This piece fixes a rotor motor to the end of a 50 mm carbon tube on a drone, upright or inverted. From the point where the shaft's axis meets the tube's axis, the motor's flat base, 112 mm across, lies 33 mm up; it has a 37.95 mm pilot 1.5 mm deep and four M4 threads at 22 mm along and 35 mm across the tube. Seven 18 mm cooling vents pierce the base 43 mm from the shaft, at 0°, 30°, 90°, 148°, 212°, 270° and 330° from outboard. A 10.5 mm screw head under the shaft reaches down to 28.7 mm and turns with it. The tube has a 4.2 mm hole in one side at the datum, to set the motor's angle. Neighbours leave room from 57 mm inboard to 47 mm outboard. The rotor pulls with 300 N and twists with 14 N·m about its shaft. We need 300 a year, for outdoor use.

A carbon tube should be gripped all round, not drilled for load-bearing bolts. The mount is a 3 mm ring, 90 mm long, slit along a lug and drawn shut by three M4 screws. One M4 screw enters the tube's side hole and fixes the angle.

Ring, foot and lug share one section, so I saw the piece from a 6061-T6 extrusion; 300 a year suits one profile. Boring, milling and drilling follow, and the slit comes last so that the ring stays round while it is bored.

The foot is 5 mm thick on a 36 mm web. Its screws stand 17 mm outside the web: 150 N x 17 mm over 233 mm³ is 11 MPa.

Wings as long as the ring, 45 mm each side of the shaft, would shut four of the motor's seven vents almost wholly, and leave only about a quarter of their total area open. So I mill the foot's wings outside the web back to 28 mm each side of the shaft. That opens about 70% of the area.

A 38 mm recess centres the pilot. Below it a 14 mm well goes down to 27.5 mm, leaving 1.2 mm under the turning screw head. Two slots pierce each side of the ring.

The model, in build123d:

```python
"""Motor mount."""

from build123d import *

CLEAR = {3: 3.4, 4: 4.5, 5: 5.5, 6: 6.6, 8: 9}  # clearance holes, ISO 273 medium
SIDES = (1, -1)
UP = (Align.CENTER, Align.CENTER, Align.MIN)
DOWN = (Align.CENTER, Align.CENTER, Align.MAX)
TUBE_D = 50
MOUNT_L, MOUNT_R, MOUNT_BORE = 90, 28, TUBE_D + 0.05
FOOT_Z, FOOT_T, FOOT_W, FOOT_WEB_W, MOUNT_FILLET = 33, 5, 80, 36, 2
LUG_W, LUG_Z, SLIT_W, PINCH_Z, PINCH_X = 18, -43, 2, -35, (-26, 3, 32)
LUG_SLOPE = [(-MOUNT_L / 2, -MOUNT_R - 2), (-33, LUG_Z)]
WINDOW_X, WINDOW_L, WINDOW_W, WINDOW_Y = 22, 36, 6, 19
MOTOR_SCREWS = [(sx * 22, sy * 35) for sx in SIDES for sy in SIDES]
PILOT_SEAT_D = 38
PILOT_SEAT_H = 2
SCREW_WELL_D = 14
SCREW_WELL_Z = 27.5
WING_X = 28  # the foot's reach outside its web; longer wings shut the motor's vents


def polygon(points, plane=Plane.XY, radius=0):
    """A face through these corners, all rounded by radius."""
    with BuildSketch(plane) as face:
        with BuildLine():
            Polyline(*points, close=True)
        make_face()
        if radius:
            fillet(face.vertices(), radius)
    return face.sketch


def both_sides(half):
    """An outline from its half at +x."""
    return [*half, *((-x, y) for x, y in reversed(half))]


def facing(at, way):
    """A place whose Z points that way."""
    return Plane(at, z_dir=way).location


def mount_section():
    """The extruded section: a ring round the tube, the motor's foot and the pinch lug."""
    with BuildSketch(Plane.YZ) as section:
        Circle(MOUNT_R)
        add(polygon(both_sides([(FOOT_WEB_W / 2, 0), (FOOT_WEB_W / 2, FOOT_Z - FOOT_T), (FOOT_W / 2, FOOT_Z - FOOT_T), (FOOT_W / 2, FOOT_Z)])))
        Rectangle(LUG_W, -LUG_Z, align=(Align.CENTER, Align.MAX))
        fillet([v for v in section.vertices() if abs(v.X) in (FOOT_WEB_W / 2, LUG_W / 2)], MOUNT_FILLET)
    return section.sketch


def mount_windows():
    with BuildSketch(Plane.XZ) as windows:
        with Locations((WINDOW_X, 0), (-WINDOW_X, 0)):
            SlotOverall(WINDOW_L, WINDOW_W, rotation=90)
    return windows.sketch


with BuildPart() as mount:
    extrude(mount_section(), amount=MOUNT_L / 2, both=True)
    Cylinder(MOUNT_BORE / 2, MOUNT_L, rotation=(0, 90, 0), mode=Mode.SUBTRACT)
    with BuildSketch(Plane.XY.offset(FOOT_Z)):
        Rectangle(2 * MOUNT_L, 2 * FOOT_W)
        Rectangle(2 * WING_X, 2 * FOOT_W, mode=Mode.SUBTRACT)
        Rectangle(2 * MOUNT_L, FOOT_WEB_W, mode=Mode.SUBTRACT)
    extrude(amount=-2 * FOOT_T, mode=Mode.SUBTRACT)  # deep enough to take the fillet under the wings too
    with Locations((0, 0, FOOT_Z)):
        Cylinder(PILOT_SEAT_D / 2, PILOT_SEAT_H, align=DOWN, mode=Mode.SUBTRACT)
        Cylinder(SCREW_WELL_D / 2, FOOT_Z - SCREW_WELL_Z, align=DOWN, mode=Mode.SUBTRACT)
    extrude(polygon([*LUG_SLOPE, (-MOUNT_L / 2, LUG_Z)], Plane.XZ), amount=LUG_W, both=True, mode=Mode.SUBTRACT)
    with Locations(*MOTOR_SCREWS):
        Hole(CLEAR[4] / 2)
    Box(MOUNT_L, SLIT_W, -LUG_Z, align=DOWN, mode=Mode.SUBTRACT)
    with Locations(*[facing((x, 0, PINCH_Z), (0, 1, 0)) for x in PINCH_X]):
        Cylinder(CLEAR[4] / 2, LUG_W, align=UP, mode=Mode.SUBTRACT)
        Cylinder(4 / 2, LUG_W, align=DOWN, mode=Mode.SUBTRACT)
    with Locations(facing((0, 0, 0), (0, -1, 0))):
        Cylinder(4 / 2, FOOT_W, align=UP, mode=Mode.SUBTRACT)
    for s in SIDES:
        extrude(Pos(0, s * WINDOW_Y) * mount_windows(), amount=MOUNT_R, dir=(0, s, 0), mode=Mode.SUBTRACT)

result = mount.part
```
